A window cleaning robot climbs wet glass on two belts, 100,000 of them a year. Each runs round two wheels 67.5 mm apart, adjustable by 0.6 mm either way. The wheels are 31 mm across, with 20 grooves for teeth 1.2 mm high; one turn moves the belt 100 mm. Flanges of 33.6 mm diameter stand 17.6 mm apart. The axles are 18 mm above the glass, and a housing arches over the wheels at a radius of 19 mm. Suction presses each belt on the pane with 31 N. The drive pulls with 22 N, or 44 N if the track jams, on top of a 20 N tensioning pull between the axles. The belt must not stretch or skip, and should hold on glass that is covered with water.

Grip comes from rubber and length from something that doesn't stretch, so the belt is EPDM, compression moulded over a bought endless aramid tape, 15 x 0.8 mm. The tape lies on the pitch line, where bending round the wheels doesn't strain it.

From the wheel's 15.5 mm radius to the glass at 18 mm leaves a body of 2.5 mm. The pitch length is 2 x 67.5 + 100 = 235 mm, which makes 47 teeth at 5 mm. If a tooth tries to climb out, the housing stops it: the gap above the belt is 1 mm and a tooth is 1.2 mm high.

The belt is 17 mm wide, with 0.3 mm to each flange. Its outside has 47 cross grooves, 1.2 mm wide and 0.8 mm deep, that give the water somewhere to go. Between groove and tape 0.9 mm of rubber remains.

CAD program (build123d, mm):

```python
"""Belt. The origin is on one wheel's axis, midway across the belt; x runs to the other wheel, and the glass is at y = -18."""

from build123d import *

AXLE_Z = 18
WHEELBASE = 67.5
BELT_W, BELT_PITCH, WHEEL_TEETH, WHEEL_D, BELT_TOOTH, TREAD = 17, 5, 20, 31, 1.2, 0.8  # teeth as T5
BELT_CORD_W, BELT_CORD_T = 15, 0.8  # the tension member lies on the pitch line
SUB = Mode.SUBTRACT


def belt_tooth(width):
    """A tooth of the belt, pointing to -x from the origin."""
    flank = [(0.4, width / 2 + 0.35), (-0.25, width / 2 + 0.35), (-BELT_TOOTH, width / 2)]
    return Face(Wire.make_polygon(flank + [(x, -y) for x, y in flank[::-1]]))


def belt_places():
    """Each tooth's place on the wheels' outside diameter, with x pointing out of the belt."""
    r, bend = WHEEL_D / 2, WHEEL_TEETH * BELT_PITCH / 2
    places = []
    for k in range(round(2 * (bend + WHEELBASE) / BELT_PITCH)):
        half, s = divmod(k * BELT_PITCH, bend + WHEELBASE)
        place = Rot(0, 0, 90 + 180 * s / bend) * Pos(r, 0) if s <= bend else Pos(s - bend, -r) * Rot(0, 0, -90)
        places.append(Pos(WHEELBASE, 0) * Rot(0, 0, 180) * place if half else place)
    return places


def make_belt_cord():
    with BuildPart() as cord:
        with BuildSketch(), Locations((WHEELBASE / 2, 0)):
            SlotCenterToCenter(WHEELBASE, WHEEL_D + 2 * BELT_CORD_T)
            SlotCenterToCenter(WHEELBASE, WHEEL_D, mode=SUB)
        extrude(amount=BELT_CORD_W / 2, both=True)
    return cord.part


with BuildPart() as belt:
    with BuildSketch():
        with Locations((WHEELBASE / 2, 0)):
            SlotCenterToCenter(WHEELBASE, 2 * AXLE_Z)
            SlotCenterToCenter(WHEELBASE, WHEEL_D, mode=SUB)
        add([place * belt_tooth(1.7) for place in belt_places()])
        groove = Face.make_rect(2 * TREAD, 1.2).moved(Pos(AXLE_Z - WHEEL_D / 2, 0))
        add([place * groove for place in belt_places()], mode=SUB)
    extrude(amount=BELT_W / 2, both=True)
    add(make_belt_cord(), mode=SUB)

result = belt.part
```
